- Job: takes the point of the screw that clamps a robot arm's plastic plug in its dock. The screw should press the plug sideways and also draw it down.
- Pocket in the plug: 12.05 mm diameter with a flat floor. Epoxy holds the part in it when the screw is backed off. Its axis is tilted 10° from square to the plug's face, so it is 5.1 mm deep at the shallowest side. Nothing may stand out of the face, which slides past the dock.
- Screw: M6 with a 90° cone point ending in a 1.5 mm flat. Its axis is parallel to the pocket's and 1 mm lower.
- Load: about 670 N along the screw, applied and released at every change of bench.
- Dry room, occasional spills.
- 20 a year.

A steel point pressed straight into plastic would dig in, so this is a hard bush that spreads the force. It is turned from 303 stainless bar, which machines freely and stands spills.

The face has a 90° cone to match the screw. Because the screw sits 1 mm low, it bears only on the lower flank, and that slope pushes the plug down. The mouth is 8 mm wide: the screw's 3 mm radius plus the 1 mm offset just fits. The cone runs 2 mm deep into a 4 mm through bore, which keeps the screw's flat tip from bottoming.

Outside it is 12 mm, a close fit in the pocket, and 5 mm long, so it stays below the plug's face. A 0.5 mm chamfer at the back leads it in. The back face left is π(5.5² − 2²) = 82 mm², so the plastic floor sees about 8 MPa on average, and more toward its lower edge, because the screw bears about 3 mm off the bush's axis. The pocket's lower wall takes the push down. On a 45° flank that is up to another 670 N, and on 12 × 4.5 = 54 mm² it makes about 12 MPa, so on average the wall is pressed harder than the floor. The worst spot is still the floor's lower edge. The back face has a second moment of area of π/4 × (5.5⁴ − 2⁴) = 706 mm⁴, so the 3 mm offset adds 670 × 3 × 5.5 / 706 = 16 MPa there, which makes about 24 MPa.

The part in build123d (millimetres):

```python
"""Clamp seat. Z is its axis and points out of the pocket; Z = 0 is the bush's front face, not the plug's."""

from build123d import *

LEAD = 0.5  # chamfer at the back, which leads the bush into its pocket
SEAT_D = 12
SEAT_LENGTH = 5
SEAT_BORE = 4
SEAT_MOUTH = 8


def outlines(plane, shapes, radius=0):
    """Polygons on a plane, with rounded corners."""
    with BuildSketch(plane) as sketch:
        for corners in shapes:
            turn = sum(a[0] * b[1] - a[1] * b[0] for a, b in zip(corners, [*corners[1:], corners[0]]))
            Polygon(*(corners if turn > 0 else corners[::-1]), align=None)
        if radius:
            fillet(sketch.vertices(), radius)
    return sketch.sketch


def turned(profile, mode=Mode.ADD):
    """A body of revolution about Z, from (radius, z) corners."""
    revolve(outlines(Plane.XZ, [profile]), Axis.Z, mode=mode)


def clamp_seat_profile():
    bore, mouth, outside = SEAT_BORE / 2, SEAT_MOUTH / 2, SEAT_D / 2
    return [(mouth, 0), (outside, 0), (outside, LEAD - SEAT_LENGTH), (outside - LEAD, -SEAT_LENGTH), (bore, -SEAT_LENGTH), (bore, bore - mouth)]


with BuildPart() as bush:
    turned(clamp_seat_profile())

result = bush.part
```
